When the elbow of a small robot arm overruns its rear limit, the neck of the forearm's carrier swings against the upper arm. A cushion between them has to take the blow.

- Energy: about 6.7 J, at up to 180 degrees a second.
- It sits on a flat sheet guard, which the arm's cast lip backs over a length of 60 mm. The middle of the blow is 64 mm from the elbow axis.
- The neck meets it nearly square, with the floor of a notch 16 mm wide.
- From first touch the elbow may turn about 4 degrees more before metal meets.
- Indoor use, some grease. One per arm, 400 a year.

Four degrees at 64 mm is 4.5 mm of travel, so the cushion must be stiff enough to give way by less than that. Hard rubber of 90 Shore A takes about 1.3 J/cm³. A strip of 8 x 60 x 12 mm has 5.8 cm³ and takes 7.5 J, a little over the 6.7 J asked; a test has to confirm it.

The length is that of the lip behind the guard. The 8 mm width leaves about 4 mm on each side in the notch, where the squeezed rubber can bulge. NBR stands the grease.

It is cut by water jet from 12 mm sheet, which needs no mould (a laser would char rubber this thick, and nitrile gives off poisonous fumes), and its corners have 1 mm radii. Both faces stay plain, so one can be bonded to the guard.

The model, in CadQuery:

```python
"""Guard buffer."""

import cadquery as cq

# Guard buffer
w, h, t = 8, 60, 12

pad = (
    cq.Workplane("XY")
    .rect(w, h)
    .extrude(t)
    .edges("|Z")
    .fillet(1)
)

result = pad
```
